- Holds the outer ring of a robot's wrist bearing in an aluminium fork.
- Datum: the bearing's axis and its exposed face. The bearing measures 40 × 52 × 7 mm and stands 0.15 mm proud of the floor round it.
- The floor is 71 mm across and can be tapped.
- A hub 44 mm in diameter turns inside the retainer. A ring gear turns above it, with about 12 mm free.
- A gear pinion 17.5 mm in diameter comes in from one side. Its axis lies parallel to the floor, 8 mm above the bearing's face and 10.1 mm to one side of the bearing's axis. Its tip ends 24.5 mm short of that axis, measured along the pinion.
- The gear pulls the bearing outward with up to 1.2 kN.
- Oil bath. 300 a year.

The pinion dips below the top of any plate laid on this floor, so a closed ring cannot work. At 1.5 mm above the bearing's face the pinion is still 2 × √(8.75² − 6.5²) = 11.7 mm wide. I cut a 14 mm gap through one side of the ring, centred on the pinion's axis, which leaves just over 1 mm on each flank.

The ring is 69 mm outside and 49 mm inside. It grips 1.5 mm of the bearing's edge and clears the hub by 2.5 mm. Four holes for M3 screws lie on a 60 mm circle, turned 45° so that none meets the gap.

Evenly shared, the pull is 300 N per screw, 4.8 mm from the gripped edge. The plate is held only under the screw heads, so about 15 mm of its width works at each screw, or 12 mm without the hole. That bends the 1.5 mm plate to 300 × 4.8 × 6 / (12 × 1.5²) = 320 MPa. S235 yields at 235, so in that steel the plate takes a set at full pull, soonest beside the gap. I therefore cut it from hardened and tempered C75S spring strip, 1.5 mm thick. That yields above 1000 MPa, which leaves room for an uneven pull beside the gap. Because the bearing stands proud, the plate always presses on it. Laser-cut, tumbled and blackened.

The part in build123d (millimetres):

```python
"""J5 bearing retainer, of hardened and tempered C75S spring strip."""

import math
from collections import namedtuple
from build123d import *

CLEARANCE = {3: 3.4, 4: 4.5, 5: 5.5, 6: 6.6, 8: 9, 10: 11, 12: 13.5, 16: 17.5}
Disc = namedtuple("Disc", "d bore t pcd count screw")


def flat_ring(disc):
    with BuildSketch() as sketch:
        Circle(disc.d / 2)
        Circle(disc.bore / 2, mode=Mode.SUBTRACT)
        with PolarLocations(disc.pcd / 2, disc.count, 180 / disc.count):
            Circle(CLEARANCE[disc.screw] / 2, mode=Mode.SUBTRACT)
    return sketch.sketch


WRIST_CENTRES, HYPOID_ANGLE = 27, 22
HYPOID_Z = -WRIST_CENTRES * math.sin(math.radians(HYPOID_ANGLE))
J5_RETAINER, RETAINER_GAP = Disc(69, 49, 1.5, 60, 4, 3), 14


def bearing_retainer_flat():
    """The ring is open where the pinion's teeth pass."""
    with BuildSketch() as sketch:
        add(flat_ring(J5_RETAINER))
        with Locations((0, HYPOID_Z)):
            Rectangle(J5_RETAINER.d, RETAINER_GAP, align=(Align.MAX, Align.CENTER), mode=Mode.SUBTRACT)
        fillet([v for v in sketch.face().outer_wire().vertices() if v.X < 0], 0.8)
    return sketch.sketch


with BuildPart() as retainer:
    extrude(bearing_retainer_flat(), J5_RETAINER.t)

result = retainer.part
```
